This leg, one of a pair on the dry side of a pool ladder, leans 14.5° and carries half of a 1,110 N bather, which bends it by up to 117 N·m. Measured up its centre line from the ground, its foot snaps into a vertical pocket (71 x 42 mm at the mouth, floor at 4.5 mm and round beads at 22 mm, both plumb heights); treads 42 mm thick, with 41 mm notches, rest on it with their middles at 308, 599, 890 and 1,182 mm (plumb heights of 298, 580, 862 and 1,144 mm); and a handrail socket of 69.6 x 41.6 mm inside, with 8 mm splines, starts at 1,355 mm, stands on the leg, and is screwed at 1,479 mm or, on lower walls, 50 or 100 mm below. A swing rail turns on an M6 bolt at 1,303 mm, 19 mm frontward; turned up 167° and dropped 40 mm, its key (13 x 26 mm, centred 14 mm beside and 39 mm from the bolt) must be blocked from turning back, and 40,000 legs a year are needed.

A hollow HDPE bar, blown from one long parison, gives the leg its section and all its shoulders in one shot. At 68 x 40 mm with a 3.5 mm wall the section modulus is about 12,500 mm³, so 117 N·m makes 9.4 MPa, against a yield of about 25 MPa.

The treads stand on level seats, 66 mm wide and 11 mm proud of both broad faces, so their screws carry no climber. Grooves 9 mm deep run between the seats; the top one takes the socket's splines.

Just under the socket, a long shoulder 8 mm high does two jobs: the socket's rim stands on it, and its flank is the catch, 0.5 mm clear of the dropped key. A boss of the same height carries the rail at the pivot.

Moulded sleeves at all three socket heights give the screws more plastic to bite. Everything faces one of the two mould halves. The pivot, the treads' pilot holes and the socket's upper ones are drilled afterwards.

The part in build123d (millimetres):

```python
"""Leg. It lies on its parting plane, XY: X runs across it toward its front, Y up its centre line from the ground."""

from functools import cache
from math import cos, radians, tan
from build123d import *

WALL = 3.5  # mean wall of every blown piece, whose corners come out thinner
POOL = 1.8  # the melt rounds the inside corners
DRAFT = 2
GAP = 0.5
PILOT = 3.6
SLEEVE_D, SLEEVE_L = 3.4, 7  # pins in the moulds draw the skin into sleeves round the pilot holes
BOLT_HOLE = 6.6
NECK_D, NECK_HOLE = 10.5, 11  # the blow pin's neck is trimmed flush, and drilled right out where another piece covers it
FLOOR, POCKET_PLAY, POCKET_DRAFT = 4.5, 0.55, 1  # pockets for the tenons of legs and panels
BEAD_R, BEAD_H, BEAD_L, BEAD_PLAY, SNAP_Z = 6, 2.3, 22, 0.3, 22  # round beads in the pockets snap into grooves in the tenons
LEAN = 14.5
LEG_X = 537
COS = cos(radians(LEAN))
TAN = tan(radians(LEAN))
LEG_W, LEG_T, LEG_R, LEG_TOP = 68, 40, 7, 1505
LOBE, LUG_W, LUG_H, SEAT_W, SEAT_T, SEAT_H = 17, 13, 5, 66, 14, 11
GROOVE_W, GROOVE_DEPTH, GROOVE_START, LAND = 15, 9, 95, 50
PIVOT_U, PIVOT_S, BOSS_D, BOSS_H = 19, 1303, 13, 8
SCREW_U, SCREW_S = 20, 1479
CUTS = (0, 50, 100)  # sawn off the sockets for walls of 54, 52 and 48 in, which the platform then clears by 37, 40 and 93; for the last the legs are sawn to 1445, to go in
LEG_PILOTS = [(u, SCREW_S - cut) for u in (SCREW_U, -SCREW_U) for cut in CUTS]
RISE, FIRST = 282, 298
LEVELS = [FIRST + RISE * k for k in range(4)]
TREAD_T = 42
DIMPLE_X = 11
DIMPLE_Z = -12
FOOT_T = 42
MOUTH_S = 1355
LOCKED = 167.5  # where the catch stands: sawn handrails stop the steps this early
KEY_X = 14
KEY_W = 13
CATCH_FROM = 22
CATCH_TO = 53
UP, DOWN, SIDES = Vector(0, 0, 1), Vector(0, 0, -1), (1, -1)


def slope_of(angle):
    return tan(radians(angle))


def leg_x(z):
    return LEG_X - z * TAN


def level(z):
    """A level frame on a leg's centre line, z above the ground."""
    return Location((0, z / COS), -LEAN)


def rounded(points, radii):
    """A polygon with a radius at each corner."""
    with BuildSketch() as shape:
        with BuildLine():
            FilletPolyline(*points, radius=radii, close=True)
        make_face()
    return shape.sketch


def grown(outline, by):
    with BuildSketch() as shape:
        add(outline)
        if by:
            offset(amount=by, kind=Kind.INTERSECTION)
    return shape.sketch


def prism(outline, z, height, slope, radius=0):
    """A solid that narrows from level z over its height (negative: downward) to a round edge."""
    with BuildPart() as part:
        extrude(outline, abs(height), dir=UP)
        draft(part.faces() - part.faces().filter_by(Plane.XY), Plane.XY, slope)
        if radius > 0:
            fillet(part.edges().group_by(Axis.Z)[-1], radius)
    return Pos(0, 0, z) * (part.part if height > 0 else part.part.mirror(Plane.XY))


def both(shapes):
    return shapes + [shape.mirror(Plane.XY) for shape in shapes]


def half_slab(outline, thick, radius, skin, slope):
    return prism(grown(outline, -skin / cos(radians(slope))), 0, thick / 2 - skin, slope, radius and max(radius - skin, POOL))


def slab(outline, thick, radius, skin, slope=DRAFT):
    """A round-edged plate, drafted both ways from the parting plane."""
    half = half_slab(outline, thick, radius, skin, slope)
    return half + half.mirror(Plane.XY)


def pads(outline, z, height, skin, slope=DRAFT, root=1):
    """Drafted pads on the face at level z, rooted in it."""
    way = 1 if z > 0 else -1
    return [prism(grown(f, (skin + root) * slope_of(slope) - skin), z - way * (skin + root), way * (height + root), slope, skin / 3) for f in outline.faces()]


def dents(outline, z, depth, skin, slope=DRAFT, blend=1):
    """Cutters for drafted recesses in the face at level z, starting 10 above it."""
    way = 1 if z > 0 else -1
    return [prism(grown(f, skin / cos(radians(slope)) + 10 * slope_of(slope)), z + way * 10, -way * (10 + depth + skin), slope, blend * skin) for f in outline.faces()]


def discs(places, d):
    with BuildSketch() as shape:
        with Locations(places):
            Circle(d / 2)
    return shape.sketch


def sleeves(places, z, skin, blend=1):
    """Cutters for the sleeves that screws bite in, in the face at level z. The skin is a little thinner over a pin's tip."""
    return dents(discs(places, SLEEVE_D), z, SLEEVE_L - skin / 14, skin, blend=blend)


def tenon(x, length, back_root=0, front_root=0):
    """Corners of a tenon that stands in a pocket, from back to front."""
    taper = (FOOT_T - FLOOR) * slope_of(POCKET_DRAFT)
    return [(x - length / 2, FOOT_T + back_root), (x - length / 2 + taper, FLOOR), (x + length / 2 - taper, FLOOR), (x + length / 2, FOOT_T + front_root)]


def pocket_width(thick, z):
    return thick + 2 * (POCKET_PLAY + (z - FLOOR) * slope_of(POCKET_DRAFT))


def beads(thick, grow):
    """The two beads of a pocket, along X and either side of a tenon that lies on XY. Grown, they cut the tenon's grooves."""
    with BuildPart() as bead:
        with BuildSketch():
            SlotCenterToCenter(BEAD_L, 2 * (BEAD_R + grow))
            split(bisect_by=Plane.XZ)
        revolve(axis=Axis.X)
    return both([Pos(0, 0, pocket_width(thick, SNAP_Z) / 2 + BEAD_R - BEAD_H) * Rot(90, 0, 0) * bead.part])


@cache
def leg_form(skin):
    face = LEG_T / 2
    foot = [tuple((level(0) * Pos(x - LEG_X, z)).position)[:2] for x, z in tenon(leg_x(FOOT_T), LEG_W / COS)]
    outline = rounded(foot + [(LEG_W / 2, LEG_TOP), (-LEG_W / 2, LEG_TOP)], 9)
    with BuildSketch() as seat:
        Polygon(*[(u, -u * TAN - drop / COS) for u, drop in ((-SEAT_W / 2, 0), (-SEAT_W / 2, SEAT_T), (SEAT_W / 2, SEAT_T), (SEAT_W / 2, 0))], align=None)
        corners = seat.vertices().sort_by(Axis.Y)
        chamfer(corners[1:3], 2.5)
        chamfer(corners[::3], 4.2)
    with BuildSketch() as seats:  # the treads stand on these; they are as wide as the leg, so that a tread doesn't tip
        with Locations([(0, (z - TREAD_T / 2) / COS) for z in LEVELS]):
            add(seat.sketch)
    # The long shoulder under the socket's rim is also the catch. The rail's key rides along it on the way up, and drops off its corner beside its lower flank
    corner, tip = [tuple((Location((PIVOT_U, PIVOT_S), LOCKED) * Pos(KEY_X + KEY_W / 2 + GAP, y)).position)[:2] for y in (CATCH_FROM, CATCH_TO)]
    near, far = LUG_W / 2 - LOBE, -LUG_W / 2 - LOBE
    catch = rounded([(far, MOUTH_S), (far, tip[1]), tip, corner, (near, PIVOT_S - 7), (near, MOUTH_S)], [6, 4.5, 4.5, 6, 6, 6])
    with BuildSketch() as hinge:
        add(catch)
        with Locations((PIVOT_U, PIVOT_S)):
            Circle(BOSS_D / 2)
    with BuildSketch() as lugs:
        with Locations([(u, (z - 122) / COS) for z in LEVELS for u in (-LOBE, LOBE)], [(-LOBE, (z + 44) / COS) for z in LEVELS], [(-LOBE, (z - 68) / COS) for z in LEVELS]):
            SlotOverall(LUG_W, 10)
        with Locations((LOBE, MOUTH_S - LUG_W)):  # the short shoulder
            SlotOverall(2 * LUG_W, LUG_W, rotation=90)
    ends = [GROOVE_START, *[(z - TREAD_T / 2 - 3) / COS + way * LAND / 2 for z in LEVELS for way in (-1, 1)], PIVOT_S - 40, PIVOT_S - 6, LEG_TOP + 20]
    with BuildSketch() as grooves:
        for start, end in zip(ends[::2], ends[1::2]):
            with Locations((0, (start + end) / 2)):
                SlotOverall(end - start, GROOVE_W, rotation=90)
    inside = Box(SEAT_W - 10, 2 * LEG_TOP, 2 * LEG_T)
    with BuildPart() as leg:
        add(slab(outline, LEG_T, LEG_R, skin))
        add(both(pads(hinge.sketch, face, BOSS_H, skin) + pads(lugs.sketch, face, LUG_H - skin / 7, skin)))
        if skin:
            fillet(leg.edges(Select.NEW), 1.1 * skin)
            add(both([prism(grown(f, 2), face - 2 * skin, 6.5, 45) & inside for f in seats.faces()]))  # the skin's bend into the seats
        add(both(pads(seats.sketch, face, SEAT_H, skin, root=LEG_R)))
        if not skin:
            fillet([e for e in leg.edges() if all(abs(v.Z) > face + 1 for v in e.vertices())], 1.5)
        add(both(dents(grooves.sketch, face, GROOVE_DEPTH, skin, 20)), mode=Mode.SUBTRACT)
        if not skin:
            fillet(leg.edges(Select.NEW), 2.5)
        add([level(FOOT_T) * Pos(0, SNAP_Z - FOOT_T) * groove for groove in beads(LEG_T, BEAD_PLAY + skin)], mode=Mode.SUBTRACT)
        add(both(sleeves(LEG_PILOTS, face, skin, 1.22)), mode=Mode.SUBTRACT)
        if skin:
            fillet(leg.edges(Select.NEW), 1)
    return leg.part


POOL_LEG_HOLES = [*[((level(z) * Pos(DIMPLE_X, DIMPLE_Z, LEG_T / 2)).position, DOWN, PILOT, LEG_T + 2) for z in LEVELS],
                  *[((u * SCREW_U, SCREW_S, LEG_T / 2), DOWN, PILOT, LEG_T + 2) for u in SIDES]]
LEG_HOLES = [((PIVOT_U, PIVOT_S, LEG_T / 2 + BOSS_H), DOWN, BOLT_HOLE, LEG_T + 2 * BOSS_H + 2), *POOL_LEG_HOLES, ((0, LEG_TOP, 0), (0, -1, 0), NECK_HOLE, 6)]
form = leg_form
holes = LEG_HOLES
stub = False

outside, room = form(0), form(WALL)
drills = [Solid.make_cylinder(d / 2, depth + 2, Plane(Vector(at) - Vector(way) * 2, z_dir=way)) for at, way, d, depth in holes]
with BuildPart() as part:
    add(outside)
    if stub:
        add(Solid.make_cylinder(NECK_D / 2, 4, Plane(holes[-1][0], z_dir=holes[-1][1])))
    add([room, *drills], mode=Mode.SUBTRACT)

result = part.part
```
